At the top of an antenna mast a toothed belt is tensioned by two rollers that press on its back. This is the fixed axle inside such a roller. No metal is allowed up there.

The roller is acetal, 69 mm long, with a 16 mm bore, and turns on the axle at about 7 rpm without grease. The axle stands between two plastic plates whose inner faces are 70 mm apart. At each end an M8 polyamide screw comes through an 8.5 mm wide slot in the plate and enters the axle by 20 mm. In each plate an M5 polyamide set screw bears on the shank of the M8 screw. The two set screws slide the axle along the slots to set the belt, and keep it there against the belt's push; the M8 screws then clamp it.

The belt presses with up to 230 N, spread over the roller. Dry room, 15 to 30 °C. Fifty a year.

With metal ruled out, I want a stiff plastic that takes a thread and gives acetal a hard surface to run on. Phenolic laminate rod does both, and at 7 rpm a dry plain bearing is enough.

The load is small for the size. The set screws bear in the middle of the 20 mm plates, 90 mm apart, so 230 N spread over 70 mm bends the axle with 115 × (45 − 17.5) = 3.2 N m, or about 8 MPa in the middle.

The diameter is 15.8 mm, which leaves 0.2 mm of play in the 16 mm bore. The length is exactly the 70 mm between the plates. The axle thus spaces the plates when its screws are tightened, and the 69 mm roller keeps 1 mm of end play.

Each end has an M8 thread 23 mm deep, 3 mm more than the screw uses, since polyamide screws need a long grip. About 16 mm stays solid between the two holes. The ends are faced square and chamfered 0.5 mm so that they slide along the slots without catching.

CAD program (CadQuery, mm):

```python
"""Roller axle."""

import cadquery as cq

PITCH = {3: 0.5, 4: 0.7, 5: 0.8, 6: 1, 8: 1.25}
TAP_DRILL = {3: 2.5, 4: 3.3, 5: 4.2, 6: 5, 8: 6.8}
LEAD_IN = 0.5
PVC_T = 20
HEAD_L = 110
HEAD_GAP = HEAD_L - 2 * PVC_T
ROLLER_AXLE_D = 16
ROLLER_PLAY = 0.2
ROLLER_THREAD = 23


def tapped(body, face, d, depth):
    """A blind thread, with three pitches of drilled hole under it."""
    return (
        body.faces(face)
        .workplane()
        .cboreHole(TAP_DRILL[d], d, depth, depth + 3 * PITCH[d])
    )


diameter = ROLLER_AXLE_D - ROLLER_PLAY
height = HEAD_GAP
thread = ROLLER_THREAD

bar = (
    cq.Workplane("XY")
    .circle(diameter / 2)
    .extrude(height)
    .edges("%CIRCLE")
    .chamfer(LEAD_IN)
)
for face in (">Z", "<Z"):
    bar = tapped(bar, face, 8, thread)

result = bar
```
